Owners turn this knob to set a mower's cutting height: nine positions, 37.5 degrees apart, 300 degrees in all.

Zero is the lid's flat top, on the axis of the stem. The stem carries the knob on a D-shaped end, 9 mm across with its flat 3.4 from the axis, from 6.7 to 15.5 high, and has a hole for a 3.5 x 13 mm screw. At the foot of that end a cone narrows the stem from 10 mm across at 6.7 high to 8.9 at 8.5. The lid's bush round the stem is 17 across and 6.5 high. A sprung 5 mm ball stands on radius 26.5 with its centre at 12.8, in a guide 8.7 across and 13.5 high. The lid has a stop lug, 30 degrees wide, from radius 8.2 to 21.5 and 11 high. At the highest cut the stem's flat faces the mower's tail, and the ball stands on the side of the nose. Seen from above, the middle of the lid's lug lies 30 degrees anticlockwise from the tail, and the knob turns clockwise to lower the cut. A moulded-in scale starts at radius 34.9 on a ring 1.5 high and must stay visible.

A click should take 0.3 to 0.4 N m, with wet hands. Full sun and rain. A 0.5 mm label will cover the screw. Make 30,000 a year.

The knob sits in full sun, so it is ASA, injection moulded as a hollow cap that opens downward and covers ball, stop and stem.

It is 69 mm across, the most that leaves the scale visible. At 0.4 N m the hand then pushes with 0.4 / 0.0345 = 12 N, and 44 flutes, 0.9 deep, give a wet hand its hold.

Inside, a ring over radius 26.5 has nine notches, each 0.4 mm deep and shaped to the ball. They are shallow, so the ball rides out without wedging.

A lug 30 degrees wide hangs down to 8 and overlaps the lid's lug by 3 mm in height. The two lugs share 60 degrees of the circle and leave the 300 that the knob may turn.

The D-shaped socket rests on the stem's end under a 2.4 mm roof, where the screw clamps it. The top is sunk 0.5 mm for the label, and a moulded pointer stands 0.2 mm above it.

The model, in build123d:

```python
"""Dial. Heights are from the ground, and the lid's flat top is at z = 189.5; x points to the mower's tail, and the knob stands at the highest cut."""

import math
from itertools import pairwise
from build123d import *

FOIL = 0.5
DIAL_R = 34.5
DIAL_Z = (191.3, 211.5)
FLUTES = 44
CLICKS, CLICK, LABEL_R = 9, 37.5, 25.5
STEM_D = 10
STEM_Z = (183.8, 196.2, 205)
STEM_LEAD_IN = (0.55, 1.8)
DETENT_R, DETENT_Z, DETENT_BALL, LIMIT_R, LIMIT_Z = 26.5, 202.3, 5, 21.5, 199
DETENT_NOTCH = 0.4
DIAL_TURN = CLICK * (CLICKS - 1)


def peg(x, y, root, tip, d, draft=0.6):
    """A drafted boss, pin or cored hole, d across at its tip."""
    length = abs(tip - root)
    return Solid.make_cone(d / 2 + length * math.tan(math.radians(draft)), d / 2, length, Plane((x, y, root), z_dir=(0, 0, tip - root)))


def set_in(points, inset):
    """Corners that run anticlockwise, with every side moved inward."""
    corners = [Vector(p) for p in points]
    normals = [Vector(0, 0, 1).cross(b - a).normalized() for a, b in pairwise([corners[-1], *corners, corners[0]])]
    return [p + (a + b) * (inset / (1 + a.dot(b))) for p, (a, b) in zip(corners, pairwise(normals))]


def polygon(points, radius=0, inset=0):
    """A face with rounded corners."""
    face = Face(Wire.make_polygon(set_in(points, inset)))
    return face.fillet_2d(radius - inset, face.vertices()) if radius else face


def oblong(x0, x1, half, radius=0, inset=0):
    return polygon([(x0, -half), (x1, -half), (x1, half), (x0, half)], radius, inset)


def drawn(face, z0, z1, draft=1.0):
    """A face at z0, drawn to z1 and narrowing by the draft."""
    face = face.moved(Location((0, 0, z0)))
    face = face if face.normal_at().Z * (z1 - z0) > 0 else -face
    return Solid.extrude_taper(face, (0, 0, z1 - z0), draft) if draft else Solid.extrude(face, (0, 0, z1 - z0))


def turned(profile, x=0, y=0):
    """A solid of revolution about an upright axis, through corners (r, z)."""
    return Solid.revolve(Face(Wire.make_polygon([(r, 0, z) for r, z in profile])), 360, Axis.Z).moved(Location((x, y, 0)))


def ruled(*outlines):
    """A solid through outlines of corners."""
    return Solid.make_loft([Wire.make_polygon(points) for points in outlines], ruled=True)


def d_shape(d, flat):
    """A round section with a flat on +x."""
    return (Face(Wire.make_circle(d / 2)) - oblong(flat, d, d)).face()


def limit_lug(inner, root, tip, turn=0):
    """A cored sector. The dial has one and the lid one, and they share what the dial's turn leaves of a circle."""
    half = (360 - DIAL_TURN) / 4
    corners = [Vector(r, 0).rotate(Axis.Z, way * half) for r, way in ((inner, -1), (LIMIT_R, -1), (LIMIT_R, 0), (LIMIT_R, 1), (inner, 1))]
    way = math.copysign(1, tip - root)
    return (drawn(polygon(corners, inset=-0.08), root, tip, 0.6) - peg(LIMIT_R - 5, 0, tip + way, root + way, 3.8)).rotate(Axis.Z, turn * 2 * half)


def pointer(play):
    return polygon([(-LABEL_R + 3.5, 0), (-7, -7), (-7, 7)], 1, -play)


def dial_flutes():
    low, high = DIAL_Z
    flute = ruled(*([(r - 0.9, -0.45, z), (r + 1, -2.1, z), (r + 1, 2.1, z), (r - 0.9, 0.45, z)] for r, z in ((DIAL_R, low - 1), (DIAL_R - 1.1, high + 1))))
    return [flute.rotate(Axis.Z, 360 * k / FLUTES) for k in range(FLUTES)]


(low, high), (_, neck, top) = DIAL_Z, STEM_Z
under, ring_z, cone = high - 2.9, DETENT_Z + DETENT_BALL / 2 - DETENT_NOTCH, neck + STEM_LEAD_IN[1] + 0.2
with BuildPart() as dial:
    add(turned([(DIAL_R - 2.9, low), (DIAL_R, low), (DIAL_R - 0.9, high - 3.2), (DIAL_R - 4, high), (LABEL_R + 0.3, high), (LABEL_R + 0.3, high - FOIL), (3.8, high - FOIL),
                (3.7, top + 2.4), (2, top + 2.4), (2, top), (0, top), (0, neck), (7, neck), (7.2, under), (DETENT_R - 1.3, under), (DETENT_R - 1.1, ring_z),
                (DETENT_R + 1.1, ring_z), (DETENT_R + 1.3, under), (DIAL_R - 5.2, under), (DIAL_R - 3.7, under - 1.5)]))
    add(drawn(d_shape(STEM_D - 0.9, 3.45), neck - 0.5, top, 0.6), mode=Mode.SUBTRACT)
    add(turned([(0, neck), (STEM_D / 2 + 0.2, neck), (STEM_D / 2 + 0.2 - STEM_LEAD_IN[0], cone), (0, cone)]), mode=Mode.SUBTRACT)
    add(dial_flutes(), mode=Mode.SUBTRACT)
    add(limit_lug(6.5, under + 1, LIMIT_Z - 1.5))
    add(drawn(pointer(0), high - 1, high + 0.2, 0))
    notch = Solid.make_cylinder(DETENT_BALL / 2 + 0.1, 4, Plane((DETENT_R - 2, 0, DETENT_Z - 0.1), z_dir=(1, 0, 0)))
    add([notch.rotate(Axis.Z, 180 + CLICK * k) for k in range(CLICKS)], mode=Mode.SUBTRACT)

result = dial.part
```
